- Rear closure of a C19 outlet. It holds three contacts and carries the spring arm of a plug clamp. Four per unit, 16,000 a year.
- Datum: outlet's centre; z outward from the panel's face.
- Outlet body, flame-retardant nylon: rear face z -22.5, outline x -24.1 to 18.3, y ±14.3.
- Contact chambers in it, 9 x 5.9: centres (-7.2, 4), (7.2, 4), (0.7, -4).
- Contacts pass rearward as strips 13.4 x 0.8 along x, centres (-6.5, 6.4), (6.5, 1.6), (0, -6.4). Their shoulders need support at z -21 when a plug is pushed in.
- A lever's 3 mm pin, axis z -20.9, must be kept in the body.
- Arm: its back meets an 11 degree wedge at x -19.7, y 0, and is pushed up to 1.5 mm toward +x. It carries a 5 mm wide pad at z -8.7 to -2.7, and about 80 N of pull along z.
- 240 V, 45 °C.

The cap is moulded in the same flame-retardant nylon as the body, so the two can be welded by ultrasound. That also shuts in the lever's pin. Nylon welded flat on flat could let go when a plug pushes on the contacts, so the plate has a ridge to melt. It stands 2 mm high inside the body's outer wall, which leaves a hollow of 33.6 x 25.6 mm at the rear, and runs along the three sides away from the arm. Its tip is 0.1 mm clear and leads it in; the 1.5 mm next to the plate overlaps the wall by 0.3 mm and melts into it. That welds about 83 x 1.5 = 124 mm², which a push of 100 N loads with 0.8 MPa. The wall is thin, so the welding fixture must hold it from outside.

A 2 mm plate closes the rear. Three pads, 1.5 mm high and 0.1 mm smaller all round than the chambers, reach to z -21 and take the push on the contacts. The strips pass through slots 1.1 mm wide.

The arm is moulded on as a tongue 19.8 mm long, 5.4 wide and 1.05 thick at its root. It is turned by 11 degrees, so its back lies flat on the wedge. Pushed 1.5 mm at about 17 mm from the root, it strains by 1.5 x 1.05 x 1.5 / 17² = 0.8%. Draft thins it to about 5.2 x 0.8 mm below the pad, where 80 N gives 19 MPa in plain tension.

The model, in FreeCAD:

```python
"""C19 cap."""

import math

import FreeCAD as App
import Part
from FreeCAD import Vector

DRAFT = 0.5
CAP_T = 2
CAP_PAD = 1.5
BACK = -22.5
CHAMBER = 5.9
PLAY = 0.15
LEVER_Y = (-4.7, -2.7)
JAW_W = 5.4
JAW_T = 1.05
JAW_TIP = -2.7
WEDGE = 11
LEAF_T = 0.8
LEAF_Y = 2.4
BAR_END = 6.7
HOLLOW = (33.6, 25.6)  # inside the body's outer wall, at its rear
HOLLOW_R = 5.3
RIDGE_H = 2
RIDGE_T = 1.5
RIDGE_END = -14
TIP_PLAY = 0.1
WELD = 0.3  # overlap with the wall, melted by ultrasound
WELD_H = 1.5


def about(middle, size):
    return middle - size / 2, middle + size / 2


def grown(limits, by):
    return limits[0] - by, limits[1] + by


def patch(x, y, z, radius):
    """A rounded rectangle between pairs of limits."""
    left, right = grown(x, -radius)
    front, rear = grown(y, -radius)
    centres = [(right, rear), (left, rear), (left, front), (right, front)]
    arcs = [
        Part.makeCircle(radius, Vector(cx, cy, z), Vector(0, 0, 1), 90 * i, 90 * (i + 1))
        for i, (cx, cy) in enumerate(centres)
    ]
    edges = []
    for i, arc in enumerate(arcs):
        following = arcs[(i + 1) % 4]
        start = arc.valueAt(arc.LastParameter)
        end = following.valueAt(following.FirstParameter)
        edges += [arc, Part.makeLine(start, end)]
    return Part.Wire(edges)


def raised(wire, height):
    return Part.Face(wire).extrude(Vector(0, 0, height))


def hollow(by, height):
    """The body's hollow, grown by a margin and filled from the plate up."""
    x, y = [grown(about(0, size), by) for size in HOLLOW]
    return raised(patch(x, y, BACK, HOLLOW_R + by), height)


# IEC 60320 C19: pins 13 and 8 apart
chambers = [((-11.7, -2.7), 4), ((2.7, 11.7), 4), ((-3.8, 5.2), -4)]
grip = (-17, 0)
leaves = [(-6.5, 4 + LEAF_Y), (6.5, 4 - LEAF_Y), (0, -4 - LEAF_Y)]
cap_x = (-24.1, 18.3)
cap_y = about(0, 28.6)

plate = raised(patch(grown(cap_x, -0.2), grown(cap_y, -0.2), BACK - CAP_T, 1), CAP_T)

pads = [
    raised(patch(grown(x, -0.1), grown(about(y, CHAMBER), -0.1), BACK, 0.3), CAP_PAD)
    for x, y in chambers
]

# welds to the body's wall; open toward the jaw
ridge = (
    hollow(WELD, WELD_H)
    .fuse(hollow(-TIP_PLAY, RIDGE_H))
    .cut(hollow(-RIDGE_T, RIDGE_H))
    .cut(Part.makeBox(20, 40, RIDGE_H, Vector(RIDGE_END - 20, -20, BACK)))
)

# the root of the jaw's back, which lies flat on the lever's wedge
jaw_h = JAW_TIP - BACK
narrowing = jaw_h * math.tan(math.radians(DRAFT))
jaw_x = about(0, JAW_W)
jaw_y = (0, JAW_T)
jaw = Part.makeLoft(
    [
        patch(jaw_x, jaw_y, 0, 0.2),
        patch(grown(jaw_x, -narrowing), grown(jaw_y, -narrowing), jaw_h, 0.2 - narrowing),
    ],
    True,
    True,
)
jaw.Placement = App.Placement(
    Vector(grip[0] + LEVER_Y[1], grip[1], BACK),
    App.Rotation(Vector(0, 0, 1), -90 - WEDGE),
)

slot_l = 2 * (BAR_END + PLAY)
slot_w = LEAF_T + 2 * PLAY
slots = [
    Part.makeBox(
        slot_l, slot_w, CAP_T - BACK, Vector(x - slot_l / 2, y - slot_w / 2, BACK - CAP_T)
    )
    for x, y in leaves
]

result = plate.multiFuse(pads + [ridge, jaw]).cut(slots).removeSplitter()
Part.show(result)
```
